The cowl of a sweeping robot is held open by a gas spring. Its lower end needs a fixed pivot below a cross tube of the frame.

Take the middle of the tube's underside as origin. The tube is 25 mm square steel and can be welded to.
- Pivot: 110 straight below, its axis along the tube. The spring's eye turns on a shoulder screw with an M8 thread, 13 long. The eye's middle is 6 from the face that the shoulder stands on.
- Spring: with the cowl shut it leans back from the vertical by 37°. Its 18 mm cylinder begins 30 from the pivot. As the cowl opens it draws away and rises to 15°.

The spring pushes with 60 N. Someone tugging at the open cowl may pull with 300 N along it. Dry, inside the body. 300 needed yearly.

The cylinder is 9 mm in radius, but its axis runs only 6 mm from the lug's face, so it would cut into a wide plate. A shank 16 mm wide leaves it about 4 mm; one as wide as the 24 mm eye would leave less than 1. Hence a round eye on a narrower shank.

It is laser cut from 6 mm S235, 110 mm from pivot to tube, and welded on by its square end. With 300 N along the raised spring, 78 N act crosswise: 78 × 110 / (6 × 16² / 6) = 34 MPa. The eye's offset of 9 mm from the plate's middle adds about 27 MPa. Both are small.

The eye is tapped M8. Six millimetres of thread is short, but the screw comes out far enough behind for a nut that locks it.

CAD program (CadQuery, mm):

```python
"""Gas spring lug. The origin lies at the pivot, X points up to the tube, and the screw's shoulder stands on the face z = 0."""

import cadquery as cq

PLATE = 6  # thickness of the lug
TUBE = 25
TOP_Z = 925
GAS_SPRING_Z = 790
GAS_LUG_SHANK = 16  # narrower than its eye, so that the gas spring's cylinder passes it

long = TOP_Z - TUBE - GAS_SPRING_Z
wide = 24
thread = 8
shank = GAS_LUG_SHANK

eye = cq.Workplane("XY").circle(wide / 2).extrude(PLATE)
plate = (
    cq.Workplane("XY")
    .box(long, shank, PLATE, centered=(False, True, False))
    .union(eye)
    .faces(">Z")
    .workplane(origin=(0, 0, 0))
    .hole(thread)
)

result = plate
```
